- Passes a fingertip's press to a switch in a palm-worn transmitter, keeps sweat off the electronics and stops the loose board from rattling.
- Datum: the middle of the board's top face, z upward. The board is 46 x 28 mm and 1 mm thick, with a notch 7.4 mm wide in each long side, at x = 3.
- Switch button: at x = 3, y = 0, 3.5 mm wide, top at z = 4.3. It trips after 0.25 mm with 1.6 N, and must not be touched at rest.
- Coin cell holder: centred on x = -11.3, 23.2 mm wide over its feet, 4 mm high.
- Housing walls: 46.5 x 28.5 mm inside at z = 5.8, narrowing downward by 1 degree a side.
- Rigid cover above, underside at z = 5.8, with a finger window of about 19 x 13 mm over the button.
- Two round posts of the cover, 4.6 mm thick at the cover and 4.4 mm at their ends, pass down to z = 1 at (3, ±9.6). There they stand on bosses of the housing, 7 mm thick, which come up through the board's notches.
- One a set, 30,000 a year.

One soft cap does all three jobs; only its seal round the cover's posts is still to be tested. It is moulded in TPE, which bends under a fingertip and seals by its own squeeze.

The top is 1.2 mm thick, from z = 4.6 to the cover at 5.8. That leaves 0.3 mm over the button, so the pad never rests on it, and a press of 0.55 mm trips the switch. The same height clears the cell holder by 0.6 mm.

Round the edge a skirt, 1.0 to 1.2 mm thick, reaches down to the board. The cover presses on the cap, and the skirt holds the board to the floor. The cover's posts stop it 5.8 mm above the board, and a cap of just that height would only touch both, so a board slightly too thin would rattle. The skirt therefore runs 0.3 mm further down: the cap is 6.1 mm tall and is squeezed by 0.3 mm, of which a board 0.1 mm too thin still leaves 0.2 mm. Outside, the cap is about 0.15 mm a side larger than the housing and follows its draft, which closes the gap to sweat along the whole height.

The two posts taper from 4.6 to 4.56 mm within the cap's top. Holes of 4.6 mm would leave up to 0.04 mm of play, and sweat from the finger window could creep in there. The holes are therefore 4.36 mm wide, which gives a squeeze of 0.10 to 0.12 mm a side; the seal there is still to be tested. The cap is pushed up the posts against the cover before both go into the housing, as posts pushed through it afterwards can drag its top down on to the button. The cap parts at its top face, and a single core forms the hollow.

The part in build123d (millimetres):

```python
"""Switch pad. A rubber cap under the cover: it keeps sweat out, and its skirt holds the board down.

z = 0 is the underside of the housing; the board's top face, the brief's datum, is at z = 2.2.
"""

import math
from build123d import *

Z_WAY = Vector(0, 0, 1)
DRAFT = 1
SHELL, SHELL_R, SHELL_WALL = (49, 31, 10), 4, 1.2
COVER_T = 2
PAD_T, PAD_SKIRT, PAD_GRIP, PAD_FREE = 1.2, 1, 0.12, 0.3  # grip: a side, on the posts and in the housing, where the draft adds 0.03; free: the pad's travel before it meets the button
PAD_SQUEEZE = 0.3  # the cap is drawn unsqueezed: its skirt runs on by this much below the board's top face
SENDER = (46, 28, 1)
PALM_SWITCH_X = 3
COVER_SCREWS = [(PALM_SWITCH_X, side * 9.6) for side in (-1, 1)]
COVER_POST = 4.6


def turned(points, place=Location()):
    """A body of revolution about z from (radius, z) points."""
    with BuildPart() as body:
        with BuildSketch(Plane.XZ):
            Polygon(*points, align=None)
        revolve(axis=Axis.Z)
    return place * body.part


def rod(d, length, place):
    return turned([(0, 0), (d / 2, 0), (d / 2, length), (0, length)], place)


def slab(length, width, radius, z, height, taper=0, edge=0):
    """A round-cornered block from z, up or down; it narrows away from z by taper, and its far edge is rounded by edge."""
    with BuildPart() as block:
        with BuildSketch(Plane.XY.offset(z)):
            RectangleRounded(length, width, radius)
        extrude(amount=abs(height), dir=Z_WAY * math.copysign(1, height), taper=taper)
        if edge:
            fillet(block.faces().sort_by(Axis.Z)[-1 if height > 0 else 0].edges(), edge)
    return block.part


KEY_SWITCH = (6, 3.5, 3.5, 4.3, 9, 4.5)
SENDER_TOP, PAD_TOP = SHELL_WALL + SENDER[2], SHELL[2] - COVER_T


def shell_inset(by, depth, top=SHELL[2]):
    """From the shell's rim, or from top, down."""
    return slab(SHELL[0] - 2 * by, SHELL[1] - 2 * by, SHELL_R - by, top, -depth, DRAFT)


under, inset = SENDER_TOP + KEY_SWITCH[3] + PAD_FREE, 2 * (SHELL_WALL + PAD_SKIRT)
foot = SENDER_TOP - PAD_SQUEEZE
with BuildPart() as pad:
    add(shell_inset(SHELL_WALL - PAD_GRIP, PAD_TOP - foot, PAD_TOP))
    add(slab(SHELL[0] - inset, SHELL[1] - inset, SHELL_R - inset / 2, foot, under - foot, DRAFT), mode=Mode.SUBTRACT)
    add([rod(COVER_POST - 2 * PAD_GRIP, PAD_T, Pos(x, y, under)) for x, y in COVER_SCREWS], mode=Mode.SUBTRACT)

result = pad.part
```
